In the printer's feeder, air at 4 bar drives plastic pellets out of an injector block into a pipe. Design the nozzle that brings the air in. Take the block's inlet face as datum. A G1/4 thread goes 20 mm in, and a 25 mm bore on the same axis leads on to the pipe. Pellets of 2 to 5 mm, some glass filled, drop from above through a 22 mm shaft centred 35 mm in, and they must get past the nozzle. The air comes through a hose of 5 mm bore and an elbow with a G1/8 male thread, which stands 18.5 mm high on its seat. The feeder's cover is only 30 mm outside the inlet face. The nozzle should come out with a spanner when it is worn. 120 a year are needed.

Air has to enter in the middle of falling pellets without blocking them. The nozzle is turned from 19 mm hexagon bar in C360 brass, so the spanner flats come with the bar.

The 10 mm head and the elbow take 28.5 of the 30 mm outside. The head holds the G1/8 port, and a G1/4 thread follows below it.

The nose is 10 mm thick. In the 22 mm shaft it leaves 6 mm at each side, enough for a 5 mm pellet. Its tip lies 42 mm in, 7 mm past the shaft's middle, so the air leaves toward the pipe and draws the pellets along. The last 8 mm taper to 6 mm.

A 6 mm bore feeds a 4 mm throat about 12 mm long. The hose has (5/4)² = 1.6 times the throat's area, so the throat is the narrowest point. Glass fibre will wear the brass nose, which can be unscrewed.

The part in OpenSCAD (millimetres):

```openscad
// Air jet.

$fn = 96;
eps = 0.01;

G_QUARTER = 13.16;
G_EIGHTH = 9.73;
G_QUARTER_PITCH = 1.337;
JET_AF = 19;
JET_HEAD = 10;
JET_BORE = 4;
JET_FEED = 6;
JET_THROAT = 11;
JET_L = 42;

// In (radius, z), from its relief of so many pitches at a shoulder to its chamfered end.
function male_thread(d, pitch, shoulder, end, run_out = 2) =
    let (
        way = sign(end - shoulder),
        depth = 0.75 * pitch,
        relief = shoulder + way * run_out * pitch
    )
    [
        [d / 2 - depth, shoulder - way * eps],
        [d / 2 - depth, relief],
        [d / 2, relief],
        [d / 2, end - way * depth],
        [d / 2 - depth, end]
    ];

// An outline in (radius, z), revolved about Z.
module revolve(points) {
    rotate_extrude() polygon(points);
}

module bore(d, z0, z1) {
    translate([0, 0, z0]) cylinder(d = d, h = z1 - z0);
}

module hexagon(af) {
    circle(r = af / 2 / cos(30), $fn = 6);
}

difference() {
    union() {
        // G1/4 male
        revolve(concat(
            [[0, eps]],
            male_thread(G_QUARTER, G_QUARTER_PITCH, 0, -14, 3),
            [[5, -15], [5, 8 - JET_L], [3, -JET_L], [0, -JET_L]]
        ));
        linear_extrude(JET_HEAD) hexagon(JET_AF);
    }
    bore(JET_BORE, -JET_L - eps, 0);
    revolve([
        [0, JET_THROAT - JET_L],
        [JET_FEED / 2, JET_THROAT + 1.1 - JET_L],
        [JET_FEED / 2, JET_HEAD],
        [0, JET_HEAD]
    ]);
    bore(G_EIGHTH, JET_HEAD - 7, JET_HEAD + eps); // G1/8 port
}
```
